A robot's nose has a slot behind which signal lamps and an optical range sensor sit on one board; this part fills the slot, hides the board and lets the lamps shine through. Take the middle of the slot's straight top edge as datum. That edge is 280 mm long; the slot is 264 mm wide 11 mm down, steps in to 104 mm at 12 mm down, and ends 90 mm wide at 24 mm down. Its corners are rounded at 1.5 mm. The cover round it is 2.5 mm thick, curves at about 270 mm radius in plan and leans back 1.5°. The sensor looks straight ahead from 13 mm below the datum, and must not receive its own light reflected from close by. The board's face is about 11 mm behind the cover's outer surface at the middle. Bumps with parcels are likely, and 4,000 are needed yearly.

The part is curved, stepped and seen from the front, so it is moulded. Smoked PC hides the board, passes the lamps' light and stands knocks that would crack acrylic.

The pane follows the cover's curve and lean. It sits 0.8 mm behind the outer surface, so a parcel's flat side meets the cover first. A corner or a level edge can still strike the pane, as the nose bulges forward. A gap of at least 0.4 mm all round takes up moulding tolerance. A gap of 0.25 mm would do in height, but not in length. The slanted ends would leave 2 x 0.31 = 0.62 mm of play, while an ordinary ±0.4 mm on both pane and slot can ask for 0.8 mm. With 0.4 mm they leave 0.99 mm.

Behind the cover a flange about 1.5 mm thick overlaps the slot's edge by at least 3 mm. It gives the adhesive an area to hold. The window is therefore bonded in from behind. A knock from the front pulls on this bond, which is to be tested.

Any pane in front of the range sensor would throw some of its light back. I leave an open eye there, 12 x 9 mm, with 3° of draft that widens outward. Dust can enter through it, which is the price of a clean reading.

The rims of the pane and the flange have 0.5° of draft, narrowing toward the front, as straight rims would scuff when they leave the mould. They are smooth and only about 2 mm deep, so this is enough. The nose bulges about 40 mm ahead of the slot's ends, and over that length the draft widens the gap from 0.4 mm to nearly 0.8 mm at the middle; 1° would make it 1.1 mm. The flange behind the gap is as dark as the pane, so the difference hardly shows.

CAD program (CadQuery, mm):

```python
"""Front window.

The origin is on the floor under the robot's middle, with x forward and z up;
the middle of the slot's top edge, the brief's datum, is at x 229.5, y 0, z 96.
The shell is the cover round the slot.
"""

from math import acos, atan2, cos, degrees, dist, radians, sin, tan
import cadquery as cq

BODY_PLAN = (231, 270, 178, 1500, 65)
BODY_PLAN_Z = 40
SHELL_TOP = 120
SHELL_DRAFT = 1.5
SHOULDER_R = 22
WALL = 2.5
WINDOW = [(140, 96), (132, 85), (52, 84), (45, 72)]  # half outline: y, z
WINDOW_SET_BACK, WINDOW_GAP, WINDOW_LAP, WINDOW_FLANGE_T = 0.8, 0.4, 3.4, 1.5  # gap and lap at the slot's ends
WINDOW_DRAFT, WINDOW_END_X = 0.5, 187  # the draft counts from the slot's ends, the rearmost part of the pane's rim
RANGER_EYE, RANGER_Z = (12, 9), 83  # the range sensor looks through an open hole in the pane


def polar(centre, radius, angle):
    return centre[0] + radius * cos(radians(angle)), centre[1] + radius * sin(radians(angle))


def bearing(a, b):
    return degrees(atan2(b[1] - a[1], b[0] - a[0]))


def meet(a, ra, b, rb):
    """Where two circles cross, to the right of the line from a to b."""
    d = dist(a, b)
    return polar(a, ra, bearing(a, b) - degrees(acos((ra ** 2 + d ** 2 - rb ** 2) / (2 * ra * d))))


def slope(angle):
    return tan(radians(angle))


def plan(sizes, inset, z):
    """A barrel-shaped outline of four arcs and four corner radii."""
    length, end_r, width, side_r, corner_r = (s - inset for s in sizes)
    x, y = meet((0, width - side_r), side_r, (length - end_r, 0), end_r)
    outline = (
        cq.Workplane("XY", origin=(0, 0, z))
        .moveTo(x, -y)
        .threePointArc((length, 0), (x, y))
        .threePointArc((0, width), (-x, y))
        .threePointArc((-length, 0), (-x, -y))
        .threePointArc((0, -width), (x, -y))
        .close()
        .val()
    )
    return outline.fillet2D(corner_r, outline.Vertices())


def shell_body(inset, bottom=30):
    """The shell's skin as a solid, set in by inset."""
    outlines = [
        plan(BODY_PLAN, inset + (z - BODY_PLAN_Z) * slope(SHELL_DRAFT), z)
        for z in (bottom, SHELL_TOP - inset)
    ]
    body = cq.Workplane(obj=cq.Solid.makeLoft(outlines, True))
    return body.faces(">Z").edges().fillet(SHOULDER_R - inset)


def drafted_block(plane, length, width, radius, height, draft):
    """A rounded block that stands on the plane and grows by the draft."""
    grown = height * slope(draft)
    foot = cq.Sketch().rect(length, width).vertices().fillet(radius)
    top = cq.Sketch().rect(length + 2 * grown, width + 2 * grown).vertices().fillet(radius + grown)
    return (
        cq.Workplane(plane)
        .placeSketch(foot, top.moved(cq.Location((0, 0, height))))
        .loft(ruled=True)
    )


def across_x(x, y, z):
    """The plane through a point that looks forward, with its own x to the left."""
    return cq.Plane((x, y, z), (0, 1, 0), (1, 0, 0))


def window_prism(grow):
    """The slot's outline, grown by grow at the slot's ends, and narrowing toward the front by the draft."""
    outlines = []
    for x in (170, 240):
        outline = (
            cq.Workplane("YZ", origin=(x, 0, 0))
            .polyline(WINDOW[::-1] + [(-y, z) for y, z in WINDOW])
            .close()
            .offset2D(grow - (x - WINDOW_END_X) * slope(WINDOW_DRAFT), "intersection")
            .val()
        )
        outlines.append(outline.fillet2D(1.5, outline.Vertices()))
    return cq.Workplane(obj=cq.Solid.makeLoft(outlines, True))


flange = window_prism(WINDOW_LAP).intersect(shell_body(WALL + 0.05))
window = (
    window_prism(-WINDOW_GAP)
    .intersect(shell_body(WINDOW_SET_BACK))
    .union(flange)
    .cut(shell_body(WALL + WINDOW_FLANGE_T))
    .cut(drafted_block(across_x(BODY_PLAN[0] - 6, 0, RANGER_Z), *RANGER_EYE, 4, 8, 3))
)

result = window
```
